This piece carries a robot hand's thumb and swings it 56° about its own axis; stations run outward along that axis from abreast of the centre of the ball that houses it, which lies 7 mm off the axis. It turns in a 9 x 17 x 5 mm bearing at 9 to 14 and a 7 x 14 x 5 bearing at -12.5 to -7.5, with an M6 x 0.5 nut behind, and a lever with a 7 mm hexagonal bore drives it between -6 and 6.5, its arm square to a flat of that bore and 11° to the front of the hinge pin's line. The thumb's 14.6 mm fork hinges at 35 on a 3 mm pin in bushes for 4.5 mm holes; a 6.5 mm cross nut pushes with 310 N at 37.0, 8.8 behind the axis; a 2 mm spring pin sits at 32.3, 7.0 behind, in the lug on the arm's side; a 7 mm motor cap ends between the hinge points, the thumb's lip folds in at the front, and three leads up to 1.4 mm thick follow the axis. A 100 N grip acts across it at 60; 200 are needed yearly.

The grip bends the stem, so I start there. The rear bearing takes 100 × 48.5 / 21.5 = 226 N, which makes 3.7 N m at the outer end of the hexagon. That bored section sees about 108 MPa, well within 7075-T6.

The stem is turned in one line: M6 thread, 7 mm journal, hexagon, 9 mm journal and shoulder. Each step is larger than the last, so bearings and lever all slide on from the back, and the nut clamps the rear bearing and the lever. Hexagon, dome and lugs are then milled from the same piece, which avoids a joint under the thumb.

Two lugs 3.3 mm thick stand 14 mm wide over all, leaving 0.3 mm to each side of the fork. The 7.4 mm slot between them clears the motor's cap by 0.2 mm a side. The front is cut back to 4.3 mm from the axis, where the thumb's lip comes down. A 3.2 mm bore takes the three leads and still leaves 1.4 mm of wall to the thread's outside. Both its mouths are rounded to 0.5 mm, because the leads would chafe on a sharp edge there as the thumb moves. The rear rounding ends 0.5 mm behind the nut, so the wall under the nut stays whole.

CAD program (CadQuery, mm):

```python
"""Thumb seat."""

import math
import cadquery as cq

LEAD_IN = 0.3
PIN, PIVOT = 2, 3  # the spring's pin and the hinge's pin
BUSH = {PIN: (3.2, 4.5, 2.8), PIVOT: (4.5, 6, 3.3)}  # seat, flange and length


def polar(radius, angle, centre=(0, 0)):
    """A point of the side view."""
    return centre[0] - radius * math.sin(math.radians(angle)), centre[1] + radius * math.cos(math.radians(angle))


def aim(a, b):
    """The angle of the line from a to b in the side view."""
    return math.degrees(math.atan2(a[0] - b[0], b[1] - a[1]))


THUMB_NUT = (6.5, 12)
SEAT_SPRING_PIN = polar(7.5, -108)
THUMB_ROLL = -15
THUMB_DROOP = 3
SIDE_SWING = (-17 - THUMB_ROLL, 39 - THUMB_ROLL)
SEAT_R = 13
SEAT_FACE = 14.5
SEAT_DOME = 27.5
THUMB_PIVOT = 35
SEAT_HALF, SEAT_SLOT = 7, 3.7  # the middle drive's motor ends between the seat's lugs
THUMB_ROOT_CRANK = polar(9, -74)
SWING_HEX = 7
CABLE_BORE, CABLE_ROUND = 3.2, 0.5  # the leads bend over the bore's mouths, which are rounded
LEVER_HALF = 6
LEVER_ANGLE = -sum(SIDE_SWING) / 2 - THUMB_ROLL  # the lever is level in the middle of the side swing
BALL_FLOOR = 6.2
SEAT_BEARING = (9, 17, 5)
CAP_BEARING = (7, 14, 5)
CAP_SHOULDER = -7.5
SEAT_THREAD, THIN_NUT, LEVER_SHOULDER = 6, (10, 3), BALL_FLOOR + 0.3  # the nut clamps the cap's bearing, a shim and the lever against the shoulder of the seat's stem
FAR = 60


def oblong(a, b, d):
    """A bar with round ends at a and b of the side view, as wide as the seat's lugs."""
    return (
        cq.Workplane("YZ", origin=(-SEAT_HALF, 0, 0))
        .center((a[0] + b[0]) / 2, (a[1] + b[1]) / 2)
        .slot2D(math.dist(a, b) + d, d, math.degrees(math.atan2(b[1] - a[1], b[0] - a[0])))
        .extrude(2 * SEAT_HALF)
    )


def cross_hole(at, d, start=-FAR):
    """A cutter along x through a point of the side view."""
    return cq.Workplane("YZ", origin=(start, 0, 0)).moveTo(*at).circle(d / 2).extrude(FAR - start)


journal, rear, thread, shoulder, ring_end = SEAT_BEARING[0] / 2, CAP_BEARING[0] / 2, SEAT_THREAD / 2, SEAT_FACE - 0.5, CAP_SHOULDER - CAP_BEARING[2]
end, run_out, hexagon, flats = ring_end - THIN_NUT[1] - 1, ring_end + 1.5, SWING_HEX / math.sqrt(3), -LEVER_HALF

SEAT_CRANK, SEAT_STUD = (polar(math.hypot(*at), aim((0, 0), at) - THUMB_DROOP, (0, THUMB_PIVOT)) for at in (THUMB_ROOT_CRANK, SEAT_SPRING_PIN))

pivot = (0, THUMB_PIVOT)

# stem and dome
seat = (
    cq.Workplane("XZ")
    .moveTo(0, end)
    .lineTo(thread - LEAD_IN, end)
    .lineTo(thread, end + LEAD_IN)
    .lineTo(thread, run_out)
    .lineTo(rear - LEAD_IN, run_out)
    .lineTo(rear, run_out + LEAD_IN)
    .lineTo(rear, flats)
    .lineTo(hexagon, flats)
    .lineTo(hexagon, LEVER_SHOULDER)
    .lineTo(journal - 0.1, LEVER_SHOULDER)
    .lineTo(journal, LEVER_SHOULDER + LEAD_IN)
    .lineTo(journal, shoulder)
    .lineTo(journal + 0.7, shoulder)
    .lineTo(journal + 0.7, SEAT_FACE)
    .lineTo(SEAT_R, SEAT_FACE)
    .lineTo(SEAT_R, SEAT_DOME - 9)
    .threePointArc(
        (SEAT_R - 9 + 9 * math.sqrt(0.5), SEAT_DOME - 9 + 9 * math.sqrt(0.5)),
        (SEAT_R - 9, SEAT_DOME),
    )
    .lineTo(0, SEAT_DOME)
    .close()
    .revolve(360, (0, 0, 0), (0, 1, 0))
)

# lugs
seat = (
    seat.union(oblong((3, SEAT_DOME - 4), pivot, 6.6))
    .union(oblong((4, SEAT_DOME - 3), SEAT_CRANK, 8.4))
    .union(oblong(pivot, SEAT_CRANK, 6))
)
slot = cq.Workplane("XY", origin=(0, 0, SEAT_DOME - 3)).box(2 * SEAT_SLOT, 2 * FAR, FAR, centered=(True, True, False))
step = cq.Workplane("XY", origin=(0, -4.3 - FAR, SEAT_DOME - 5)).box(
    2 * (SEAT_HALF + 1), FAR, FAR, centered=(True, False, False)
)  # the first link's lip comes down into this step
seat = seat.cut(slot).cut(step)

# holes
seat = (
    seat.cut(cross_hole(pivot, BUSH[PIVOT][0]))
    .cut(cross_hole(SEAT_CRANK, THUMB_NUT[0]))
    .cut(cross_hole(SEAT_STUD, PIN, start=0))
    .cut(cq.Workplane("XY", origin=(0, 0, -FAR)).circle(CABLE_BORE / 2).extrude(FAR + SEAT_DOME))
)
seat = (
    seat.edges("%CIRCLE")
    .filter(lambda e: abs(e.radius() - CABLE_BORE / 2) < 0.01)
    .fillet(CABLE_ROUND)  # both mouths
)

# the lever's hexagon
around_hexagon = (
    cq.Workplane("XY", origin=(0, 0, flats))
    .transformed(rotate=(0, 0, 30 + LEVER_ANGLE))
    .circle(SWING_HEX)
    .polygon(6, 2 * hexagon)
    .extrude(LEVER_SHOULDER + LEVER_HALF)
)
result = seat.cut(around_hexagon)
```
